This top cover closes the head of a delivery robot. Datum: floor, under the middle of the axle; x rearward.

- Lower shell: the seam runs from z 1,169 at x 251 to about z 1,153 at x 74, then falls forward at 35 degrees. Its posts meet yours at x 215, y ±105, z 1,205 and x 130, y ±118, z 1,226, with 3.5 mm tapping screws from below.
- Screen frame in front: 389 x 215 mm, leaning back 23.5 degrees, its back centred at x 70, z 1,163.
- Speakers: 36 mm mouths at x 152, y ±175, z 1,195, facing sideways.
- Ceiling camera: looks up at x 147; three 12 mm barrels, 22 mm apart; 2.9 mm tapping screws at y ±40, z 1,233. A 2 mm infrared window, 41 x 183 mm, covers it.
- Stop button: 16 mm thread, 26 mm cap, 34 mm deep, within reach from behind.

Rear: a light band, 250 x 14 mm, centred on the seam. 3,000 a year.

Speakers, ceiling camera and stop button all need openings in this shell, and the camera and the button need seats too, so it is one PC-ABS moulding, 2.5 mm thick and drawn upward.

Four bosses inside stand on the lower shell's posts. The screws come from below, and the top stays clean. Two smaller bosses hold the ceiling camera. Above it a level recess in the sloping top takes the infrared window, with three 14 mm holes for the barrels.

Each side has 61 holes of 2.2 mm in rings in front of the speaker. They lie across the draw, so a slide in the mould forms them.

The stop button sits on the rounded top rear edge, facing up and back at 40 degrees, where a hand from behind finds it. A flat seat is sunk 4 mm into the round, in a dish wide enough for the cap. Its 16.5 mm hole lies aslant to the draw and is drilled after moulding.

A notch in the rear edge, at the seam, is the upper half of the light band's opening.

The model, in CadQuery:

```python
"""Upper head shell."""

import math
import cadquery as cq

SEAM = 0.7
FACE_AT, FACE_TILT = (48, 0, 1173), 23.5
BEZEL_ROWS = [(0, 362, 196, 44), (2, 372, 203, 46), (6, 380, 209, 48), (13, 386, 213, 50), (24, 389, 215, 51)]  # depth, width, height, corner
BEZEL_DEPTH = BEZEL_ROWS[-1][0]
HEAD_HALF, HEAD_BACK_X, HEAD_EDGE_R, HEAD_BACK_R = 194, 251, 48, 62
HEAD_TOP, HEAD_BOTTOM = ((113, 1261), -14), ((28, 1066), 3)  # a point, and the slope in degrees
HEAD_SEAM, HEAD_SEAM_DIP = ((HEAD_BACK_X, 1169), 5), (74, 35, 25)  # it dips toward the bezel: x, slope and radius of the bend
HEAD_WALL, HEAD_DRAFT = 2.5, 1.5
BAND = (250, 14)
WINDOW_X = 147
WINDOW_Z = 1245
WINDOW = (42, 184)
SPEAKER_X, SPEAKER_Z, GRILLE_PITCH = 152, 1195, 5.5
STOP_ANGLE, STOP_SINK, STOP_HOLE = 40, 4, 16.5
HEAD_POSTS = [(x, s * y, z) for x, y, z in ((215, 105, 1205), (130, 118, 1226)) for s in (-1, 1)]
CEILING_Z, CEILING_SCREW_Y = 1233, 40
PILOT = 2.9
SMALL_PILOT = 2.3
BOTH = (-1, 1)
FACE = cq.Plane(
    origin=FACE_AT,
    xDir=(0, -1, 0),
    normal=(-math.cos(math.radians(FACE_TILT)), 0, math.sin(math.radians(FACE_TILT))),
)


def tan(degrees):
    return math.tan(math.radians(degrees))


def peg(at, way, length, d, draft):
    """A round boss, pin or hole: d across at its start, widening by the draft."""
    return cq.Solid.makeCone(d / 2, d / 2 + length * tan(draft), length, cq.Vector(at), cq.Vector(way))


def tube(at, way, length, outside, bore, draft=0.6):
    """A cored screw boss, from its tip."""
    return cq.Workplane(obj=peg(at, way, length, outside, draft)).cut(
        cq.Workplane(obj=peg(at, way, length, bore, -0.55))
    )


def on_line(line, x):
    (x0, z0), degrees = line
    return z0 + (x - x0) * tan(degrees)


def head_half(gap=0.0):
    """All above the head's seam."""
    x, slope, radius = HEAD_SEAM_DIP
    bend, back = ((at, on_line(HEAD_SEAM, at) + gap) for at in (x, 400))
    return (
        cq.Workplane("XZ", origin=(0, 300, 0))
        .polyline([(-100, on_line((bend, slope), -100)), bend, back, (400, 1410), (-100, 1410)])
        .close()
        .extrude(600)
        .edges(cq.selectors.NearestToPointSelector((bend[0], 0, bend[1])))
        .fillet(radius)
    )


def behind_bezel():
    return cq.Workplane(FACE).workplane(offset=-BEZEL_DEPTH - SEAM).rect(600, 600).extrude(-400)


def head_body(sink=0.0):
    """The head's back, with its sides drafted for the upper shell."""

    def top(x):
        return on_line(HEAD_TOP, x) - sink

    def bottom(x):
        return on_line(HEAD_BOTTOM, x) + sink

    def half(z):
        return HEAD_HALF - sink - (z - 1160) * tan(HEAD_DRAFT)

    low, high = (
        HEAD_BACK_X - sink - (edge(HEAD_BACK_X) - HEAD_SEAM[0][1]) * tan(0.6) for edge in (bottom, top)
    )
    sides = (
        cq.Workplane("YZ", origin=(-100, 0, 0))
        .polyline([(-half(1000), 1000), (half(1000), 1000), (half(1350), 1350), (-half(1350), 1350)])
        .close()
        .extrude(400)
    )
    return (
        cq.Workplane("XZ", origin=(0, 250, 0))
        .polyline([(-90, bottom(-90)), (low, bottom(low)), (high, top(high)), (-90, top(-90))])
        .close()
        .extrude(500)
        .edges("|Y")
        .fillet(HEAD_BACK_R - sink)
        .intersect(sides)
        .faces("<Y or >Y")
        .edges()
        .fillet(HEAD_EDGE_R - sink)
    )


def stop_plane():
    """The stop button's seat, sunk into the round of the head's back."""
    corner_z = on_line(HEAD_TOP, HEAD_BACK_X) - HEAD_BACK_R * tan((90 + HEAD_TOP[1]) / 2)
    way = cq.Vector(math.cos(math.radians(STOP_ANGLE)), 0, math.sin(math.radians(STOP_ANGLE)))
    origin = cq.Vector(HEAD_BACK_X - HEAD_BACK_R, 0, corner_z) + way * (HEAD_BACK_R - STOP_SINK)
    return cq.Plane(origin=origin, xDir=(0, 1, 0), normal=way)


def band_prism():
    return (
        cq.Workplane("YZ", origin=(HEAD_BACK_X - 14, 0, HEAD_SEAM[0][1]))
        .rect(*BAND)
        .extrude(30)
        .edges("|X")
        .fillet(6.5)
    )


def window_recess(grow=0.0):
    depth = 40
    width, height, radius = WINDOW[0] + 2 * grow, WINDOW[1] + 2 * grow, 14 + grow
    widen = depth * tan(12)
    floor = cq.Sketch().rect(width, height).vertices().fillet(radius)
    mouth = cq.Sketch().rect(width + 2 * widen, height + 2 * widen).vertices().fillet(radius + widen)
    return (
        cq.Workplane("XY", origin=(WINDOW_X, 0, WINDOW_Z - grow))
        .placeSketch(floor, mouth.moved(cq.Location(cq.Vector(0, 0, depth))))
        .loft(ruled=True)
    )


def grille_holes(side):
    rings = [(0, 1), (1, 6), (2, 12), (3, 18), (4, 24)]
    spots = [
        (k * GRILLE_PITCH * math.cos(2 * math.pi * n / count), k * GRILLE_PITCH * math.sin(2 * math.pi * n / count))
        for k, count in rings
        for n in range(count)
    ]
    return (
        cq.Workplane("XZ", origin=(SPEAKER_X, side * 186, SPEAKER_Z))
        .pushPoints(spots)
        .circle(2.2 / 2)
        .extrude(-12 * side)
    )


def stop_dish(grow=0.0):
    plane = stop_plane()
    depth, radius = 13, (30 + 0.7 * grow) / 2
    outward = plane.xDir + plane.yDir
    profile = cq.Plane(
        origin=plane.origin - plane.zDir * grow, xDir=outward, normal=outward.cross(plane.zDir)
    )
    return (
        cq.Workplane(profile)
        .polyline([(0, 0), (radius, 0), (radius + depth * tan(52), depth), (0, depth)])
        .close()
        .revolve(360, (0, 0, 0), (0, 1, 0))
    )


def upper_head_moulding():
    room = head_body(HEAD_WALL).cut(window_recess(HEAD_WALL)).cut(stop_dish(HEAD_WALL))
    for s in BOTH:
        room = room.cut(tube((WINDOW_X, s * CEILING_SCREW_Y, CEILING_Z), (0, 0, 1), 15, 6, SMALL_PILOT))
    for post in HEAD_POSTS:
        room = room.cut(tube(post, (0, 0, 1), 36, 7, PILOT))

    window_holes = (
        cq.Workplane("XY", origin=(WINDOW_X, 0, WINDOW_Z))
        .pushPoints([(0, y) for y in (-22, 0, 22)])
        .circle(14 / 2)
        .extrude(-4)
    )
    return (
        head_body()
        .intersect(behind_bezel())
        .intersect(head_half(0.25))
        .cut(stop_dish())
        .cut(room)
        .cut(window_recess())
        .cut(band_prism())
        .cut(window_holes)
        .cut(grille_holes(-1))
        .cut(grille_holes(1))
    )


stop_hole = (
    cq.Workplane(stop_plane())
    .workplane(offset=2)
    .circle(STOP_HOLE / 2)  # takes a 16 mm panel button
    .extrude(-6)
)

result = upper_head_moulding().cut(stop_hole)
```
